- Needed: 4,000 a year, the floor of a rack housing on which a drawer slides.
- Datum: mid-width, front stop face y = 0, housing underside z = 0.
- It fits between side walls 432 mm apart and in front of a rear wall at y = 229.
- Guides on the side walls hold the drawer down. Their undersides are at z = 9.1, with an outer bend radius of 2.2 at the wall.
- The drawer is 428.6 wide. Its underside runs at z = 1.2 and its sides reach z = 8.4; its rear wall stops at y = 224. Tails outside x = ±198 run on through the rear.
- Under the shut drawer lies a foot 414 wide and 1.2 thick, back to y = 18.8.
- Cables slide over the rear edge between x = 126 and 195 on both sides. There the rear wall is open from its lower edge up to z = 39, and the floor may run on to y = 230.
- With the drawer open, the front edge carries about 70 N besides the drawer's weight.

The floor has to set the drawer's height as well as carry it. I use 1 mm DC01, laser cut and bent, stitch welded into the housing and then powder coated.

The side flanges rise to z = 9.45, where they butt on the guides' rounded corners. That fixes 7.9 mm between floor and guide without a jig. The drawer's sides take 7.2, which leaves 0.7 mm of play before coating.

A notch 417 mm wide and 20 deep takes the foot. Beside it the floor runs on to y = 0.5 as two narrow strips, which carry the open drawer and are stiffened by the side flanges.

A cut sheet edge would scrape the cables, so the rear edge is hemmed upward from x = 128 to 193 on each side. The hem ends at y = 225, 1 mm behind the shut drawer, and leaves the tails free. Between the cable openings a flange 240 wide and 13 high is welded to the rear wall.

The model, in FreeCAD:

```python
"""Base. Floor of the housing; its three flanges stand inside the shell, and are stitch welded to it from below, from the mouth on."""

import math

import FreeCAD as App
import Part
from FreeCAD import Vector

T = 1
T_PLATE = 1.2
BEND_R = 1
CORNER_GAP = 3
WIDTH, DEPTH = 434, 230
MOUTH_Y = 0.5  # walls and floor stand back, so that the front plate always shuts on the tabs
HALF = WIDTH / 2
INNER = HALF - T
SILL_X, SILL_R, SILL_LEG = (128, 193), 0.5, 3.5  # the cables slide over hems
BASE_Z = T_PLATE - T  # its top is level with the front plate's foot
BASE_REAR_HALF, BASE_REAR_H = 120, 13  # weld flange
GUIDE_Z = 9.1
BASE_FLANGE = GUIDE_Z + 0.35  # the base's sides butt on the guides' bends, which sets the drawer's play
PLATE_FOOT, FOOT_HALF, RELIEF = 20, 207, 1.5

outer_r = BEND_R + T
top = BASE_Z + T
bend_x, rear = INNER - outer_r, DEPTH - T
bend_y, bend_z = rear - outer_r, BASE_Z + outer_r
outer_mid, inner_mid = outer_r * math.sqrt(0.5), BEND_R * math.sqrt(0.5)


def profile(start, *steps):
    """Closed face. A step is the end of a line, or the middle and end of an arc."""
    edges = []
    last = start
    for step in steps:
        if isinstance(step, tuple):
            middle, end = step
            edges.append(Part.Arc(last, middle, end).toShape())
        else:
            end = step
            edges.append(Part.makeLine(last, end))
        last = end
    edges.append(Part.makeLine(last, start))
    return Part.Face(Part.Wire(edges))


# Floor with its two side flanges
floor = profile(
    Vector(-INNER, MOUTH_Y, BASE_FLANGE),
    Vector(-INNER, MOUTH_Y, bend_z),
    (Vector(-bend_x - outer_mid, MOUTH_Y, bend_z - outer_mid), Vector(-bend_x, MOUTH_Y, BASE_Z)),
    Vector(bend_x, MOUTH_Y, BASE_Z),
    (Vector(bend_x + outer_mid, MOUTH_Y, bend_z - outer_mid), Vector(INNER, MOUTH_Y, bend_z)),
    Vector(INNER, MOUTH_Y, BASE_FLANGE),
    Vector(INNER - T, MOUTH_Y, BASE_FLANGE),
    Vector(INNER - T, MOUTH_Y, bend_z),
    (Vector(bend_x + inner_mid, MOUTH_Y, bend_z - inner_mid), Vector(bend_x, MOUTH_Y, top)),
    Vector(-bend_x, MOUTH_Y, top),
    (Vector(-bend_x - inner_mid, MOUTH_Y, bend_z - inner_mid), Vector(-INNER + T, MOUTH_Y, bend_z)),
    Vector(-INNER + T, MOUTH_Y, BASE_FLANGE),
).extrude(Vector(0, DEPTH - T - CORNER_GAP - MOUTH_Y, 0))

# Rear weld flange
x = -BASE_REAR_HALF
rear_flange = profile(
    Vector(x, DEPTH / 2, BASE_Z),
    Vector(x, bend_y, BASE_Z),
    (Vector(x, bend_y + outer_mid, bend_z - outer_mid), Vector(x, rear, bend_z)),
    Vector(x, rear, BASE_REAR_H),
    Vector(x, rear - T, BASE_REAR_H),
    Vector(x, rear - T, bend_z),
    (Vector(x, bend_y + inner_mid, bend_z - inner_mid), Vector(x, bend_y, top)),
    Vector(x, DEPTH / 2, top),
).extrude(Vector(2 * BASE_REAR_HALF, 0, 0))

# Hemmed sill, turned back on itself over the floor
hem_y = DEPTH - SILL_R - T
hem_top = top + 2 * SILL_R + T
x = SILL_X[0]
sill = profile(
    Vector(x, DEPTH / 2, BASE_Z),
    Vector(x, hem_y, BASE_Z),
    (Vector(x, DEPTH, top + SILL_R), Vector(x, hem_y, hem_top)),
    Vector(x, hem_y - SILL_LEG, hem_top),
    Vector(x, hem_y - SILL_LEG, hem_top - T),
    Vector(x, hem_y, hem_top - T),
    (Vector(x, hem_y + SILL_R, top + SILL_R), Vector(x, hem_y, top)),
    Vector(x, DEPTH / 2, top),
).extrude(Vector(SILL_X[1] - SILL_X[0], 0, 0))

# takes the front plate's foot
foot = Part.makeBox(
    2 * (FOOT_HALF + RELIEF), 2 * PLATE_FOOT, T_PLATE, Vector(-FOOT_HALF - RELIEF, -PLATE_FOOT, 0)
)

other_sill = sill.mirror(Vector(0, 0, 0), Vector(1, 0, 0))
result = floor.multiFuse([rear_flange, sill, other_sill]).cut(foot).removeSplitter()
Part.show(result)
```
